A belt drive runs down the left flank of a robot's upper arm and needs a cover that looks smooth on television. Datum: the shoulder joint's axis on the arm's flat left face; x to the front, z along the arm.

- M3 threads, 8 mm deep, at (39.5, 305), (-38, 316), (-51.5, 247), (-59.5, 176), (13, 168) and (26, 234).
- Upper pulley at (0, 305), 38 mm across; with its end screw it stands 10.5 mm off the face.
- Lower pulley at (-20.5, 159), 35 mm across; 11.7 mm with its end screw. It shifts 1.5 mm to tension the belt.
- The face ends in a radius of 45.7 about (0, 305). Its rear edge is an arc of 498.7 about (425, 110), its hollow front one of 146.8 about (168, 133.5). From z = 199 at the rear and z = 156 in front, straight tangents join them to the top radius. At the bottom the flat face ends at z = 133; below, the arm slopes away, by 1.7 mm at z = 129.
- It comes off for every belt check.
- Two a year.

A mould makes no sense for two covers a year, so this one is printed in ABS, standing on its flat rim, and painted.

The outline follows the arm's face just inside its edges: radius 45 at the top, radius 43 round the lower pulley, and a slow arc of 196 down the rear. An arc of 197 would stand 0.5 mm over the edge near z = 245; this one stays 0.5 mm inside it. Only the foot reaches past the face's lower end, by 4 mm, and the bare rim would leave a slit there, 36 mm long and up to 1.7 mm high. So a strip of ABS, 2 mm wide and 2 mm thick, is glued under the rim, 0.2 mm inside its edges, and filed to the arm's slope before painting. The program has it as filed: up to 1.5 mm deep, with 0.1 mm left for the paint. The crown rises 15 mm and draws in by 20 mm on the way, so there is no hard edge. With a 2.4 mm skin it leaves 12.6 mm inside, about 0.9 mm more than the lower pulley's end screw needs.

The skin alone would buckle under a screw head. Round each of the six screws the print is solid out to the nearest edge, with the head's seat 4 mm above the face. An M3 x 10 then has 6 mm in its thread. The heads lie in 6.5 mm wells whose rims are rounded by 0.4 mm.

CAD program (CadQuery, mm):

```python
"""Upper arm belt cover. The origin lies on the shoulder joint's axis, 64 mm inside the arm's left face; y points out of that face."""

import math
import cadquery as cq

UPPER_ARM = 305
J3_AT = (0, UPPER_ARM)
SKIN = 2.4
COVER_BOSS = 4
CLEAR = 3.4  # M3, ISO 273 medium
SINK = 6.2  # M3, round ISO 4762 heads
ARM_SIDE = 64
ARM_COVER, ARM_CROWN = [(-23, 172, 43), (*J3_AT, 45), (136, 210, 196)], (15, 20)
FOOT_SLOPE = [(62, 128), (64.5, 128), (64.5, 134.25)]  # y, z: it leaves the arm's face at z = 133 and falls by 0.4 a millimetre
FOOT_STEP = 0.2  # from the rim's edges to the strip under it
ARM_SCREWS = [(39.5, 305), (-38, 316), (-51.5, 247), (-59.5, 176), (13, 168), (26, 234)]
WAYS_OUT = [0, 163.856, 169.529, 173.746, -10.66, -10.66]  # degrees, from each screw to the nearest edge


def side(y):
    return cq.Workplane("XZ", origin=(0, y, 0))


def path(y, inset=0):
    """The arcs and tangents of the cover's outline."""
    circles = [(cq.Vector(u, v), r - inset) for u, v, r in ARM_COVER]
    pairs = list(zip(circles, circles[1:] + circles[:1]))
    ways = [math.atan2((b - a).y, (b - a).x) + math.asin((ra - rb) / (b - a).Length) for (a, ra), (b, rb) in pairs]

    def at(circle, t):
        centre, r = circle
        return centre.x + r * math.sin(t), centre.y - r * math.cos(t)

    outline = side(y).moveTo(*at(circles[0], ways[-1]))
    for (here, there), come, go in zip(pairs, ways[-1:] + ways, ways):
        sweep = (go - come) % math.tau
        outline = outline.threePointArc(at(here, come + sweep / 2), at(here, go)).lineTo(*at(there, go))
    return outline.close()


def slab(a, b, inset=0):
    """The outline extruded from height a to b."""
    return path(a, inset).extrude(a - b)


def quarter(height, reach, full=2, steps=6):
    """A rounded shoulder as (height, inset) pairs; full: 2 for an ellipse, more for a squarer one."""
    turns = [math.radians(84 * k / steps) for k in range(steps + 1)]
    size = [(math.sin(t) ** full + math.cos(t) ** full) ** (-1 / full) for t in turns]
    return [
        (
            height * s * math.sin(t) / (size[-1] * math.sin(turns[-1])),
            reach * (1 - s * math.cos(t)) / (1 - size[-1] * math.cos(turns[-1])),
        )
        for s, t in zip(size, turns)
    ]


def dome(wall):
    """The crowned outline, lofted; wall: how far it lies inside the cover's outer face."""
    sunk = 0.5 if wall else 0
    crown = quarter(ARM_CROWN[0] - wall + sunk, ARM_CROWN[1] - wall, 2.4)
    wires = [path(ARM_SIDE - sunk + h, i + wall).val() for h, i in crown]
    return cq.Workplane(obj=cq.Solid.makeLoft(wires))


def posts(d, a, b):
    return side(a).pushPoints(ARM_SCREWS).circle(d / 2).extrude(a - b)


def cover():
    """A crowned cover on the arm's face, with a boss and a sunk head at each screw."""
    room = dome(SKIN)
    d, run = SINK + 0.3 + 2 * 1.5, 8
    for (x, z), way in zip(ARM_SCREWS, WAYS_OUT):
        turn = math.radians(way)
        middle = (x + run / 2 * math.cos(turn), z + run / 2 * math.sin(turn))
        room = room.cut(side(ARM_SIDE - 1).pushPoints([middle]).slot2D(run + d, d, way).extrude(-21))

    shell = (
        dome(0)
        .cut(room)
        .cut(posts(CLEAR, ARM_SIDE - 1, ARM_SIDE + 20))
        .cut(posts(SINK + 0.3, ARM_SIDE + COVER_BOSS, ARM_SIDE + 20))
    )
    # the outer edges of the sunk heads
    return (
        shell.faces("%CYLINDER")
        .filter(lambda f: f.BoundingBox().ymin > ARM_SIDE + COVER_BOSS - 0.1)
        .edges("not %LINE")
        .filter(lambda e: e.Center().y > ARM_SIDE + COVER_BOSS + 0.1)
        .fillet(0.4)
    )


def foot_strip():
    """Glued under the rim where the arm slopes away from it; its top 0.5 mm lies in the rim, to make one solid."""
    return (
        cq.Workplane("YZ")
        .polyline(FOOT_SLOPE)
        .close()
        .extrude(100, both=True)
        .intersect(slab(ARM_SIDE - 4, ARM_SIDE + 4, FOOT_STEP))
        .cut(slab(ARM_SIDE - 5, ARM_SIDE + 5, SKIN - FOOT_STEP))
    )


result = cover().union(foot_strip())
```
